Design the bevel pinion and its shaft for the middle stage of a right-angle gear motor. Measure z from the point where its axis meets the wheel's at 90°, toward the motor.

The wheel has 31 spiral bevel teeth: module 2.5 at the heel, 14 mm face, 30° left-hand spiral, profile shift -0.3. We want a reduction of 2.58.

Two taper roller bearings with 20 mm bores carry the shaft. The head bearing's cone starts at z = 42.5 and the tail bearing's cone ends at z = 82.2, with a loose spacer and shim between. Next comes the driving wheel: 15 mm bore, hub to z = 102.2, 5 x 5 x 16 mm key. An M6 end screw and washer must draw hub, cones and spacer tight together.

Torque reaches 400 × 12/53 × 12/31 = 35 Nm, both ways, at about 410 rpm in oil. Teeth can't be ground or lapped once hard. Make it for 3,000 units a year, one in each.

With 12 teeth the pinion's root is only 16.8 mm across at the toe, less than the 20 mm bearing seat. A separate pinion could not fit over that shaft, so teeth and shaft are one piece of 16MnCr5. It is turned, the right-hand spiral teeth are cut, and it is case-hardened; then the seats are ground and the flanks stay as hardened. A profile shift of +0.3 thickens the tooth roots.

The head ends at z = 42.5 in a shoulder 35.3 mm across the tooth ends, which backs the first bearing. The tooth gaps run out through it, so only the inner 28.4 mm is a full ring. The 20 mm seat stops 0.5 mm short of the driving wheel, and the shaft ends 0.5 mm inside its hub. The end screw therefore clamps the whole stack and never the shaft itself.

The tail is 15.03 mm where it grips the wheel, with a 14.96 mm pilot at the end so the key enters first. Its relief groove leaves 14.6 mm, where 35 Nm gives 57 MPa in torsion.

The model, in FreeCAD:

```python
"""Bevel pinion."""

import FreeCAD as App
import Part
from FreeCAD import Vector
from math import acos, asin, atan, cos, degrees, hypot, pi, radians, sin, sqrt, tan

SLIP = 0.04
SNUG = 0.01
FIRST_GRIP = 0.03
EDGE, RAMP, CENTRE_HOLE = 0.5, 1, 3  # chamfer on turned edges; slope from a pilot up to its seat; depth of a centre hole
RELIEF, CORNER = 1, 0.8  # relief grooves DIN 509 E 1 x 0.2: radius; height over the seat, which a hub's chamfer clears
FIRST_WHEEL = dict(module=1, teeth=72, shift=-0.5, helix=-20, width=12)
CROSS_PINION = dict(module=2, teeth=12, shift=0.3, helix=-11, width=42)
OUTPUT_WHEEL = dict(module=2, teeth=53, shift=-0.3, helix=11, width=35)
PRESSURE_ANGLE, BACKLASH = 20, 0.08  # backlash: taken off each tooth at the toe; half as much again at the heel
BEVEL_MODULE, BEVEL_PINION_TEETH, BEVEL_WHEEL_TEETH = 2.5, 12, 31
BEVEL_FACE, BEVEL_SPIRAL, BEVEL_SHIFT = 14, 30, 0.3
BEVEL_ADDENDUM, BEVEL_DEDENDUM = 0.85, 1.05  # in modules
CONE_LENGTH = BEVEL_MODULE * hypot(BEVEL_PINION_TEETH, BEVEL_WHEEL_TEETH) / 2


def pitch_radius(gear):
    return gear["module"] * gear["teeth"] / cos(radians(gear["helix"])) / 2


CROSS_ANGLE = 22
OUTPUT_CENTRES = pitch_radius(CROSS_PINION) + pitch_radius(OUTPUT_WHEEL)
CROSS_Y = OUTPUT_CENTRES * sin(radians(CROSS_ANGLE))
B30304 = (20, 52, 16.25, 15, 13)
LONG_KEY5 = (5, 5, 16, 3, 2.3)
COVER_TAP = (5, 15, 6, 12.5)
HEAD_BACK = 42.5  # from the cones' apex
FIRST_STAGE_Y, FIRST_HUB, TAIL_SEAT = 113, (28, 20), 15
FIRST_WHEEL_Y = FIRST_STAGE_Y - FIRST_WHEEL["width"] / 2
END_WASHER_Y = FIRST_WHEEL_Y + FIRST_HUB[1]
TAIL_END_Y, TAIL_CONE = END_WASHER_Y - EDGE, 6.5  # the shaft ends within the hub, so that its end screw clamps wheel, cones and spacer


def polar(radius, angle):
    return radius * cos(angle), radius * sin(angle)


def path(points):
    """Straight edges through points of (radius, z)."""
    return Part.makePolygon([Vector(r, 0, z) for r, z in points]).Edges


GROOVE_END = RELIEF + sqrt(RELIEF**2 - CORNER**2)  # where a relief groove runs out into the seat, from the shoulder


def relief(r, z):
    """The relief groove at the foot of a shaft's shoulder at z, beside a seat of radius r."""
    return Part.Arc(
        Vector(r + CORNER, 0, z),
        Vector(r + CORNER - RELIEF, 0, z + RELIEF),
        Vector(r, 0, z + GROOVE_END),
    ).toShape()


def tapped_centre(hole, cone, end):
    """A tapped hole in a shaft's end, DIN 332 D, as (radius, z) from its mouth to the tip of the 140 degree drill."""
    core, depth, thread, thread_depth = hole
    return [
        (cone * tan(radians(30)), end),
        (thread / 2, end - cone + thread / 2 / tan(radians(30))),
        (thread / 2, end - thread_depth),
        (core / 2, end - thread_depth),
        (core / 2, end - depth),
        (0, end - depth - core / 2 * tan(radians(20))),
    ]


def bevel_cones(teeth):
    """Half angles of the pitch, tip and root cones, which share their apex."""
    pitch = asin(BEVEL_MODULE * teeth / 2 / CONE_LENGTH)
    module = BEVEL_MODULE / CONE_LENGTH
    return pitch, pitch + (BEVEL_ADDENDUM + BEVEL_SHIFT) * module, pitch - (BEVEL_DEDENDUM - BEVEL_SHIFT) * module


def on_cone(length, angle):
    return length * sin(angle), length * cos(angle)


def spline(points):
    curve = Part.BSplineCurve()
    curve.interpolate(points)
    return curve.toShape()


def bevel_gap(teeth):
    """One gap of a spiral bevel gear with spherical involute flanks, along +X at mid face; the apex is the origin."""
    pitch, tip, root = bevel_cones(teeth)
    pressure = atan(tan(radians(PRESSURE_ANGLE)) / cos(radians(BEVEL_SPIRAL)))
    base = asin(sin(pitch) * cos(pressure))

    def involute(angle):
        angle = max(angle, base)
        return acos(min(1, cos(angle) / cos(base))) / sin(base) - acos(min(1, tan(base) / tan(angle)))

    at_pitch = (pi / 2 - 2 * BEVEL_SHIFT * tan(pressure) + 1.5 * BACKLASH / BEVEL_MODULE) / teeth
    angles = [root + (tip - root) * k / 4.8 for k in range(6)]
    flank = [Vector(*polar(sin(a), at_pitch + involute(a) - involute(pitch)), cos(a)) for a in angles]
    along = Vector(sin(pitch), 0, cos(pitch))
    sections = []
    for step in range(-12, 13, 6):
        length = CONE_LENGTH - BEVEL_FACE / 2 + step
        spiral = tan(radians(BEVEL_SPIRAL)) * step / (CONE_LENGTH - BEVEL_FACE / 2) / sin(pitch)
        left = [p * (length / p.dot(along)) for p in flank]
        right = [Vector(p.x, -p.y, p.z) for p in left]
        clear = along * length + Vector(cos(pitch), 0, -sin(pitch)) * (length * (tip - pitch + 0.02))
        wire = Part.Wire([
            spline(left),
            Part.Arc(left[-1], clear, right[-1]).toShape(),
            spline(right[::-1]),
            Part.LineSegment(right[0], left[0]).toShape(),
        ])
        sections.append(wire.rotated(Vector(0, 0, 0), Vector(0, 0, 1), degrees(spiral)))
    return Part.makeLoft(sections, True, False, False, 8)


def make_key(key, x, z):
    """A round-ended key along Z, with the middle of its underside at (x, 0, z)."""
    width, height, length = key[:3]
    side, straight = width / 2, (length - width) / 2
    a, b = Vector(x, -side, z - straight), Vector(x, -side, z + straight)
    c, d = Vector(x, side, z + straight), Vector(x, side, z - straight)
    wire = Part.Wire([
        Part.LineSegment(a, b).toShape(),
        Part.Arc(b, Vector(x, 0, z + length / 2), c).toShape(),
        Part.LineSegment(c, d).toShape(),
        Part.Arc(d, Vector(x, 0, z - length / 2), a).toShape(),
    ])
    return Part.Face(wire).extrude(Vector(height, 0, 0))


# the shaft's outside, from the toe to the tail
_, tip, _ = bevel_cones(BEVEL_PINION_TEETH)
toe, heel = on_cone(CONE_LENGTH - BEVEL_FACE, tip), on_cone(CONE_LENGTH, tip)
bearing = (B30304[0] + SNUG) / 2
grip = (TAIL_SEAT + FIRST_GRIP) / 2
pilot = (TAIL_SEAT - SLIP) / 2
shoulder = FIRST_WHEEL_Y - EDGE - CROSS_Y
key_z = FIRST_WHEEL_Y + FIRST_HUB[1] / 2 - CROSS_Y
pilot_end = key_z + (LONG_KEY5[2] - LONG_KEY5[0]) / 2 - RAMP  # the seat begins to grip here, once the key's flanks have entered
end = TAIL_END_Y - CROSS_Y
centre = (0, toe[1] + CENTRE_HOLE)

head_edges = path([
    centre,
    (CENTRE_HOLE * tan(radians(30)), toe[1]),  # 60 degree centre hole
    toe,
    heel,
    (heel[0], HEAD_BACK - EDGE),
    (heel[0] - EDGE, HEAD_BACK),
    (bearing + CORNER, HEAD_BACK),
])
bearing_edges = path([
    (bearing, HEAD_BACK + GROOVE_END),
    (bearing, shoulder - EDGE),
    (bearing - EDGE, shoulder),
    (grip + CORNER, shoulder),
])
tail_edges = path([
    (grip, shoulder + GROOVE_END),
    (grip, pilot_end),
    (pilot, pilot_end + RAMP),
    (pilot, end - EDGE),
    (pilot - EDGE, end),
    *tapped_centre(COVER_TAP, TAIL_CONE, end),
    centre,
])
profile = Part.Wire([
    *head_edges,
    relief(bearing, HEAD_BACK),
    *bearing_edges,
    relief(grip, shoulder),
    *tail_edges,
])
shaft = Part.Face(profile).revolve(Vector(0, 0, 0), Vector(0, 0, 1), 360)

gap = bevel_gap(BEVEL_PINION_TEETH)
gaps = [gap.rotated(Vector(0, 0, 0), Vector(0, 0, 1), 360 / BEVEL_PINION_TEETH * k) for k in range(BEVEL_PINION_TEETH)]
key = make_key(LONG_KEY5, TAIL_SEAT / 2 - LONG_KEY5[3], key_z)

result = shaft.cut(gaps).cut(key)
Part.show(result)
```
